- Cools one LED of a four-colour microscope lamp and closes the back of the cell that the LED shines into.
- LED: a metal-core disc 18 mm across, glued to the middle of the inner face; up to 2 W. The colours light one at a time.
- Cell: 36 x 28 mm, with two clear holes for M3 on its long centre line, 29 mm apart. The screws pass through this part and the cell into the lamp.
- Three cells stand above one another, 30 mm apart, with their 28 mm sides upright. The fourth lies on top.
- A cable bracket allows 17 mm outward from the cell.
- Still air inside a cover with small vents, room at up to 35 °C. Stray light is unwelcome.
- 160 a year, in a shop that mills.

With no fan, surface and a short path for the heat do the work. A 4 mm base of 36 x 28 mm covers the cell and spreads the heat from the 18 mm disc. Five fins, 2 mm thick, bring the height to 15 mm, 2 mm inside the limit. They run along the 28 mm side, so on the three stacked cells they stand upright and air can rise between them.

Fins and base offer about 43 cm². At 10 W/m²K, a steady 2 W warms the sink by roughly 2/(10 x 0.0043) = 47 K. Conduction into the lamp should lower that; the temperature is to be tested with one colour left on.

The fins stand 5 mm apart, which leaves 3 mm gaps, 11 deep, for a small cutter. The outer fins end 11 mm from the middle, so the screw heads at 14.5 mm sit flat on the base.

At 160 a year a special extrusion die is hard to justify, so each is milled from 6061. Black anodising helps it radiate and swallows stray light.

CAD program (OpenSCAD, mm):

```openscad
// Heat sink.

$fn = 96;

CLEARANCE = 3.4;  // M3
LAMP_HALF = 18;
SINK_W = 28;
SINK_H = 15;
SINK_BASE = 4;
SINK_HOLES = 29;
FIN = 2;
FIN_PITCH = 5;
FINS = 5;
eps = 0.1;

module sink() {
    difference() {
        union() {
            translate([-LAMP_HALF, -SINK_W / 2, 0])
                cube([2 * LAMP_HALF, SINK_W, SINK_BASE]);
            for (i = [0 : FINS - 1])
                translate([(i - (FINS - 1) / 2) * FIN_PITCH - FIN / 2, -SINK_W / 2, 0])
                    cube([FIN, SINK_W, SINK_H]);
        }
        for (x = [-SINK_HOLES / 2, SINK_HOLES / 2])
            translate([x, 0, -eps])
                cylinder(d = CLEARANCE, h = SINK_BASE + 2 * eps);
    }
}

sink();
```
